This is the body of a slide-in drone battery of about 8 kg. Datum: the middle of the pack's underside; x is its width, y its length.

- Inside: cells 126 (x) x 170 (y) x 190 mm high, with foam 5 mm or thicker on both wide faces.
- A floor plate ends at 2 mm height and a heat plate starts at 226 mm. Both take M4 screws at x ±63.5, y ±100.5; the heat plate also at x -16, y ±101.6.
- Guides at both ends, from plates 228 mm apart: rails 61.2 mm over their flanks, tips at y ±102.4, and a thin key rail at x 17.5 to 20.5, tip at y ±105.5. Over their top 15 mm the rails taper, by 4 mm on each outer flank and 3 mm at the tips; the key rail doesn't.
- A sprung 5 mm latch pin at x -16, 173 mm up, at either end depending on the bay. Its tip stands 104 mm from the pack's middle in y, and can be pushed back 5 mm. It must snap in by itself. A dropped pack may sink 6 mm further.

The pack must not go in the wrong way round. 600 a year, outdoors.

Rails, screws and cells all run in one direction, so the case is a length of 6063-T6 extrusion, 142 x 216 mm outside with 2.2 mm walls. At 600 a year that earns its die. It also carries heat away from the plate on top.

Each end has a channel 62 mm wide and 6 mm deep, which leaves the rails 0.4 mm of play. A rib 10 mm wide stands in it at x -16. If the pack is turned round, the rib should land on the key rail and stop it. If the rib's whole foot were the latch's ramp, only 17° off the slide, a push would wedge the guides apart, and 2.5 mm at each end would let the pack in. So the ramp takes only x -19.2 to -11. That clears the pin by 0.7 mm and leaves 1.8 mm of the rib's foot square, of which 1.3 mm lands on the key rail, or 0.9 mm at the end of the rails' play. The stop also needs a change to the guides, and their designer is asked for it: the key rails must start 15 mm lower, below the rails' taper. At the guides' top the pack still has 3.9 mm of play sideways, and the square strip could pass beside a key rail that starts there.

The same rib works the latch. Beside the square strip, its lowest 20 mm are milled to a ramp that pushes the pin back, until it snaps into a slot 6.5 mm wide. The slot runs 6 mm upward from the pin's place, for a dropped pack. Both ends have it, so a pack fits either bay.

Thick corners, and lumps behind the ribs, hold the M4 threads. Shallow chevrons on the sides are decoration.

CAD program (CadQuery, mm):

```python
"""Pack case."""

import math
import cadquery as cq

PACK_Z = 437
PACK_W = 142
PACK_L = 216
PACK_R = 8
PACK_WALL = 2.2
PACK_BASE = 2
PACK_RIM = 229
CHANNEL_W = 62
CHANNEL_DEEP = 6
PACK_SCREW = 7.5
CHEEK_Z = 610
PLATE_T, RIB_X, RIB_W, RIB_RAMP = 3, -16, 10, 20  # the rib in each channel lies off centre, to meet the guides' key rails if the pack is turned round
RIB_FOOT = 1.8  # so much of the rib's width has no ramp, and lands square on the key rail
SIDES = (1, -1)


def four(x, y):
    return [(i * x, j * y) for i in SIDES for j in SIDES]


def both_sides(points):
    """A half outline with y >= 0, completed by its mirror image."""
    return [*points, *[(p[0], -p[1], *p[2:]) for p in reversed(points) if p[1]]]


def mirrored_quarter(points):
    return both_sides(points + [(-p[0], *p[1:]) for p in reversed(points)])


def outline(points):
    """A closed outline; a third number rounds that corner."""
    corners = [p[:2] for p in points]
    sketch = cq.Sketch().polygon(corners + corners[:1])
    for x, y, r in (p for p in points if len(p) > 2):
        sketch = sketch.reset().vertices(cq.selectors.NearestToPointSelector((x, y, 0))).fillet(r)
    return sketch.reset()


PACK_SCREWS = four(PACK_W / 2 - PACK_SCREW, PACK_L / 2 - PACK_SCREW)
CASE_RIM, CHANNEL_FLOOR, LATCH_Z = PACK_RIM - PLATE_T, PACK_L / 2 - CHANNEL_DEEP, CHEEK_Z - PACK_Z
PLATE_SCREWS = [(RIB_X, s * (CHANNEL_FLOOR - 0.4)) for s in SIDES]
LATCH_HOLE, OVERRUN = 6.5, 6  # the slot takes the 5 mm latch pin, and lets a dropped pack sink 6 mm further


def pack_plan():
    w, n, c, floor = PACK_W / 2, PACK_L / 2, CHANNEL_W / 2, CHANNEL_FLOOR
    ribs = [(RIB_X + RIB_W / 2, floor, 0.5), (RIB_X + RIB_W / 2, n, 0.5), (RIB_X - RIB_W / 2, n, 0.5), (RIB_X - RIB_W / 2, floor, 0.5)]
    return outline(both_sides([(w, n, PACK_R), (c, n, 0.5), (c, floor, 0.5), *ribs, (-c, floor, 0.5), (-c, n, 0.5), (-w, n, PACK_R)]))


def pack_hollow():
    w, n, c, floor = PACK_W / 2 - PACK_WALL, PACK_L / 2 - PACK_WALL, CHANNEL_W / 2 + PACK_WALL, CHANNEL_FLOOR - PACK_WALL
    return outline(mirrored_quarter([(w, n - 9.5, 1), (w - 9.5, n - 9.5, 4), (w - 9.5, n, 1), (c, n, 1), (c, floor, 2)]))


CHEVRONS = [[(y * s, 116 + way * z) for s in (-1, 1) for y, z in [(72, 52), (42, 52), (26, 36)][::-s]] for way in SIDES]

base = cq.Workplane("XY", origin=(0, 0, PACK_BASE))
rim = cq.Workplane("XY", origin=(0, 0, CASE_RIM))
height = CASE_RIM - PACK_BASE

bosses = base.pushPoints(PLATE_SCREWS).rect(RIB_W - 1, 8.4).extrude(height).edges("|Z").fillet(2)
case = (
    base.placeSketch(pack_plan()).extrude(height)
    .cut(base.placeSketch(pack_hollow()).extrude(height))
    .union(bosses)
    .cut(rim.pushPoints(PACK_SCREWS + PLATE_SCREWS).circle(4 / 2).extrude(-17))
    .cut(base.pushPoints(PACK_SCREWS).circle(4 / 2).extrude(17))
)

for s in SIDES:  # the rib's ramp pushes the plunger back, until it snaps into the slot
    ramp = (
        cq.Workplane("YZ", origin=(RIB_X - RIB_W / 2 + RIB_FOOT, 0, 0))
        .polyline([(s * CHANNEL_FLOOR, PACK_BASE), (s * PACK_L / 2, PACK_BASE + RIB_RAMP), (s * PACK_L / 2, PACK_BASE)])
        .close()
        .extrude(RIB_W * 1.5 - RIB_FOOT)
    )
    latch = (
        cq.Workplane("XZ", origin=(RIB_X, -s * (PACK_L / 2 - 5), LATCH_Z + OVERRUN / 2))
        .slot2D(OVERRUN + LATCH_HOLE, LATCH_HOLE, 90)
        .extrude(s * 10)
    )
    case = case.cut(ramp).cut(latch)

for line in CHEVRONS:
    for a, b in zip(line, line[1:]):
        angle = math.degrees(math.atan2(b[1] - a[1], b[0] - a[0]))
        for s in SIDES:
            groove = (
                cq.Workplane("YZ", origin=(s * PACK_W / 2, (a[0] + b[0]) / 2, (a[1] + b[1]) / 2))
                .slot2D(math.dist(a, b) + 3, 3, angle)
                .extrude(-s * 0.5)
            )
            case = case.cut(groove)

result = case
```
